This piece joins a rover bogie's two legs and carries them on a pivot shaft in the body; four are needed a year. On the pivot axis, z = 0 is the outer bearing's outer face and +z points away from the body. Two bearings of 25 mm bore and 10 mm width end at z = 0 and −39. A 16 mm thick lever sits from −67 to −51 and passes 37 Nm, and its M5 clamp screw crosses the shaft 13 mm above the axis at z = −59; a 28 mm bore sensor ring sits at 1 to 4. The leg axes meet the pivot at z = 33, slope down 23° and are swept 27.4° away from the body. Each leg ends in a 31 mm socket, 22 mm from that point, with six M3 screws on a 22 mm circle and a 4 mm dowel at 11.5 mm radius. A bump bends that joint with 89 Nm. Four 5.5 mm cables pass from the shaft into the legs, and the shell's opening is 58 mm. The outer end is closed by a cap with a 43.6 mm spigot, 3.5 mm long, on the front bogie, and by a 26 mm rubber plug, 6 mm long, on the rear one.

Shaft and hub have to stay in line under hard bending, so I turn them as one piece from 7075-T6 and have no joint between them. The drum is 54 mm across and 64 long, which clears the shell's opening by 2 mm all round.

Each leg seats on a flat floor in a bored pilot, about 8 mm deep on its axis. The pilot takes side load, leaving the six tapped holes to clamp; toward the body its wall is only 0.5 mm high, so there the dowel takes it. These seats are bored with the hub tilted on an angle plate. They also set the drum's length: at 60 mm, each pilot would break about 0.45 mm into the cap's 44 mm recess and leave only 0.3 mm of wall to the plug's 26 mm bore. At 64 mm, recess and bore lie 4 mm further out, and the thinnest wall there is 1.6 mm.

A 16 mm bore passes the four cables, whose bundle is about 13.3 mm across, and 15 mm holes lead on into the legs. The lever's seat is a hexagon of 22 mm across flats. Reckoned as a 20.8 / 16 mm tube, the least that its notch leaves, it sees about 32 MPa at 37 Nm. A 5.2 mm notch across one corner lets the lever's clamp screw pass, which also stops the shaft from sliding out.

CAD program (CadQuery, mm):

```python
"""Bogie hub. z runs along the pivot, away from the body, as in the brief, but the brief's z = 0 (the outer bearing's outer face) lies at z = CARRIER_END = 212 here."""

import math
import cadquery as cq

TRACK = 570
WHEELBASE = 786
BOGIE_Y, BOGIE_Z, BOGIE_SLOPE = 245, 462, 23
BOGIE_SWEEP = math.degrees(math.atan2(WHEELBASE / 2 - BOGIE_Y, TRACK / 2))
SOCKET_D = 31
SOCKET_FROM = 22
HUB_D, HUB_FROM, HUB_TO, HUB_MOUTH, HUB_BORE = 54, 216, 280, 44, 26  # HUB_TO keeps 1.6 mm of wall between the legs' pilots and the outer end's recess and bore
SOCKET_PCD = 22
SOCKET_TAP = 8
LEG_PIN = 4
SPIGOT_PIN_R = 11.5
PLAY = 0.05
TIGHT = 0.02
DRIVE_Y = 50
CARRIER_END = 212
FLANGE_TO = 64
YOKE_PILOT = 2
YOKE_L = 50
YOKE_Y = DRIVE_Y + FLANGE_TO
CARRIER_Y = YOKE_Y + YOKE_L
SHAFT_D = 25
SHAFT_BORE = 16
LEVER_T = 16
LEVER_Y = CARRIER_Y - YOKE_PILOT - 1 - LEVER_T
HEXAGON = 22
PINCH_Y = 13
PINCH_NOTCH = 5.2
LEFT = (-1, 0, 0)
AHEAD = (0, 1, 0)


def sin(angle):
    return math.sin(math.radians(angle))


def cos(angle):
    return math.cos(math.radians(angle))


def turned(axis, angle):
    return cq.Location((0, 0, 0), axis, angle)


def leg(side):
    return cq.Location((0, BOGIE_Y, BOGIE_Z)) * turned((0, 0, 1), 90 - side * (90 - BOGIE_SWEEP)) * turned((0, 1, 0), 90 + BOGIE_SLOPE)


def socket_place(side):
    """Both sockets turn their dowel toward the body, where the hub's wall is thickest."""
    return leg(side) * turned((0, 0, 1), 90 + 90 * side)


ALONG_BOGIE = cq.Plane((0, 0, BOGIE_Z), LEFT, AHEAD).location  # z along the pivot, y up


def make_bogie_hub():
    """The lever's pinch screw passes through the notch in its hexagon, so that the bogie can't slide out of its bearings."""
    bore = SHAFT_BORE / 2
    lever = (SHAFT_D - 1 - PLAY) / 2
    shaft = SHAFT_D / 2
    rim = HUB_D / 2
    lever_end = LEVER_Y + LEVER_T

    hub = (
        cq.Workplane("XZ")
        .polyline([
            (bore, LEVER_Y + 1), (bore + 1, LEVER_Y),
            (lever - 0.5, LEVER_Y), (lever, LEVER_Y + 0.5),
            (lever, lever_end),
            (shaft - 0.3, lever_end), (shaft, lever_end + 0.3),
            (shaft, CARRIER_END), (14, CARRIER_END), (14, HUB_FROM),
            (rim - 1, HUB_FROM), (rim, HUB_FROM + 1),
            (rim, HUB_TO - 1), (rim - 1, HUB_TO),
            (HUB_MOUTH / 2, HUB_TO), (HUB_MOUTH / 2, HUB_TO - 4),
            (HUB_BORE / 2, HUB_TO - 4), (HUB_BORE / 2, HUB_TO - 10),
            (bore, HUB_TO - 10),
        ])
        .close()
        .revolve(360, (0, 0), (0, 1))
    )

    corner_r = HEXAGON / 2 / cos(30)
    around_hexagon = (
        cq.Workplane("XY", origin=(0, 0, LEVER_Y))
        .circle(SHAFT_D)
        .polyline([(corner_r * cos(a), corner_r * sin(a)) for a in range(30, 390, 60)])
        .close()
        .extrude(LEVER_T)
    )
    notch = cq.Workplane("XY").box(SHAFT_D, PINCH_NOTCH, PINCH_NOTCH).translate((0, PINCH_Y, LEVER_Y + LEVER_T / 2))
    hub = hub.cut(around_hexagon).cut(notch)

    for side in (1, -1):
        seat = cq.Workplane(cq.Plane(ALONG_BOGIE.inverse * socket_place(side) * cq.Location((0, 0, SOCKET_FROM))))
        hub = hub.cut(seat.circle((SOCKET_D + PLAY) / 2).extrude(20))
        hub = hub.cut(seat.circle((SHAFT_BORE - 1) / 2).extrude(-(SOCKET_FROM - 1)))
        for start in (-45, 135):
            screws = [(SOCKET_PCD / 2 * cos(a), SOCKET_PCD / 2 * sin(a)) for a in (start, start + 45, start + 90)]
            hub = hub.cut(seat.pushPoints(screws).circle(3 / 2).extrude(-SOCKET_TAP))
        hub = hub.cut(seat.pushPoints([(0, SPIGOT_PIN_R)]).circle((LEG_PIN - TIGHT) / 2).extrude(-6))
    return hub


result = make_bogie_hub()
```
